Two equal pinions drive the charging wheel of a breaker's spring mechanism, one from a motor and one from a hand lever. Choose the tooth count; the shafts' positions will follow it.

The wheel has 66 teeth of module 1.5, 20° pressure angle, and is 12 mm wide. It needs 29 N m at the worst point of a turn, and a whole turn may take 10 s. The motor gives 10 N m at 26 rpm; allow 6% loss in the mesh.

Each pinion sits on a one-way roller clutch, 12 x 18 x 26 mm, pressed into it. The clutch needs a stiff, round seat over its whole length. Grease is applied once, and 10,000 chargings must pass without service. At 1,500 breakers a year, that makes 3,000 pinions.

Torque and time allow 16 to 21 teeth, and more teeth leave a thicker wall round the clutch. With 20 teeth the ratio is 3.3: the wheel gets 31 N m and turns once in 7.6 s. With 22 teeth it would get 28 N m and stall at the worst point.

Twenty teeth of module 1.5 have a root diameter of 26.25. Over the 18 mm clutch that leaves a wall of 4.1 mm, which keeps the seat round. The pinion is 26 wide to hold the clutch over its full length, although the wheel uses only 12 mm of it.

At 31 N m the teeth carry 31 / 0.0495 = 630 N, or about 110 MPa at the root. The pinion is turned from tempered 42CrMo4, hobbed on its bore and nitrided for wear. The seat is ground last, 0.015 mm under 18, for the press fit.

The model, in build123d:

```python
"""Pinion."""

import math
from build123d import *

CUT = Mode.SUBTRACT


def polar(radius, degrees):
    return Vector(radius * math.cos(math.radians(degrees)), radius * math.sin(math.radians(degrees)))


DOWEL_FIT = 0.015  # the clutch's seat is ground so much under size
MODULE = 1.5
PINION_TEETH = 20
BACKLASH = 0.08
PINION_T = 26
CLUTCH_D = 18


def joined_up(bends):
    """A face from arcs (three points) and corners (one), with straight lines between them."""
    edges = []
    for bend, after in zip(bends, bends[1:] + bends[:1]):
        if len(bend) == 3:
            edges.append(Edge.make_three_point_arc(*bend))
        if (after[0] - bend[-1]).length > 1e-6:
            edges.append(Edge.make_line(bend[-1], after[0]))
    face = Face(Wire(edges))
    return face if face.normal_at().Z > 0 else -face


def teeth(count):
    """The outline of a 20 degree spur gear, with a tooth on +X."""
    pitch = MODULE * count / 2
    base, root, tip = pitch * math.cos(math.radians(20)), pitch - 1.25 * MODULE, pitch + MODULE
    involute = lambda r: math.tan(math.acos(base / r)) - math.acos(base / r)
    half = lambda r: math.degrees((math.pi * MODULE / 2 - BACKLASH) / (2 * pitch) + involute(pitch) - involute(max(r, base)))
    flank, bends = (max(base, root), pitch, tip), []
    for k in range(count):
        middle = 360 * k / count
        bends += [[polar(root, middle - half(root))], [polar(r, middle - half(r)) for r in flank], [polar(r, middle + half(r)) for r in flank[::-1]], [polar(root, middle + half(root))]]
    return joined_up(bends)


def holes(d, *places):
    with Locations(*places):
        Circle(d / 2, mode=CUT)


with BuildPart() as part:
    with BuildSketch():
        add(teeth(PINION_TEETH))
        holes(CLUTCH_D - DOWEL_FIT, (0, 0))  # N6 for the roller clutch
    extrude(amount=PINION_T)

result = part.part
```
